Eight thin cable legs leave a gland body through this piece. It spaces them while epoxy is poured in behind it, and stays in place afterwards.

- Body: bore 11.4 mm across and 3 mm deep, ending on a shoulder with a 10.6 mm opening. Nothing may stand out of the bore, because a nut passes over this end.
- Legs: eight, 2.0 mm across, passed through before the piece is fitted.
- Fibres: each runs from its leg to the trunk on the body's axis. They have 20 mm of length for that step and may not bend tighter than 30 mm radius.
- Epoxy enters from the outer face with the legs pointing up, and trapped air must escape the same way.
- The piece may not work loose when legs are tugged.
- Yearly need: 40,000, indoors.

The fibre bend limits how far out the legs may sit. Two 30 mm arcs in 20 mm of length allow a step of 3.43 mm, so the holes lie on a 6.8 mm circle, 3.4 mm from the axis. At 2.1 mm each, they leave 0.5 mm of plastic between neighbours.

That leaves the middle free for filling. One hole there lets resin in and air out. It tapers from 3.4 mm at the outer face to 2.4 mm inside, so the cured resin forms a rivet head that holds the disc in.

The disc is 3 mm thick, flush with the bore's end, and 11.5 mm across for a 0.1 mm press fit that holds it during pouring. A 0.3 mm chamfer leads it in. It is a PA6 moulding, with nine short pins forming the holes.

CAD program (CadQuery, mm):

```python
"""Leg insert."""

import cadquery as cq

PLAY = 0.15
INSERT_D = 11.5
INSERT_L = 3
FILL_D = 2.4
FILL_MOUTH = 3.4
LEG_CIRCLE = 6.8
LEG_HOLE = 2.1
LEGS = 8


def turned(*outline):
    """A solid of revolution about z, from (diameter, z) corners."""
    return (
        cq.Workplane("XZ")
        .polyline([(d / 2, z) for d, z in outline])
        .close()
        .revolve(360, (0, 0, 0), (0, 1, 0))
    )


def fill_hole():
    """The resin goes in and the air out here; its taper then rivets the insert in."""
    return turned((0, 0), (FILL_MOUTH, 0), (FILL_D, INSERT_L), (0, INSERT_L))


result = (
    cq.Workplane("XY")
    .circle(INSERT_D / 2)
    .extrude(INSERT_L)
    .faces(">Z")
    .edges()
    .chamfer(2 * PLAY)
    .faces(">Z")
    .workplane(origin=(0, 0, INSERT_L))
    .polarArray(LEG_CIRCLE / 2, 0, 360, LEGS)
    .hole(LEG_HOLE)
    .cut(fill_hole())
)
```
